Two flanged aluminium castings meet end to end in a robot's forearm and must share one axis, because long drive shafts run through both. Each flange has the same recess: 160 mm across and 6 mm deep, bored true to its casting's axis. Screws outside the recess clamp the flanges face to face and carry the load by friction.

Your part lines the two up. It must never keep the faces from closing. The front casting's bore is 140 mm, and a 40 mm shaft turns in the middle. We build 300 robots a year, with one of these joints in each.

With a recess in both flanges, a loose ring can do what a spigot on one casting would do. Both castings then get the same simple bore, and neither has a rim that can be knocked in handling.

The ring is turned from C45 tube. Its outside is 159.94 mm, so it slides into both recesses with 0.06 mm of play. It is 11.8 mm long against 12 mm of combined depth, so the flanges always close first. Its bore is 140 mm, in line with the casting's, which leaves a 10 mm wall that keeps its shape on the lathe.

It carries no working load, so plain carbon steel will do. The outer edges are chamfered by 0.5 mm to find their way into the recesses.

CAD program (CadQuery, mm):

```python
"""Centring ring."""

import cadquery as cq

PILOT_PLAY = 0.06  # taken off the diameter of every spigot

FOREARM_PILOT = 160
EXTENSION_BORE = 140
z0, z1 = -5.9, 5.9
edge = 0.5

result = (
    cq.Workplane("XY")
    .workplane(offset=z0)
    .circle((FOREARM_PILOT - PILOT_PLAY) / 2)
    .circle(EXTENSION_BORE / 2)
    .extrude(z1 - z0)
    .faces("|Z")
    .edges()
    .chamfer(edge)
)
```
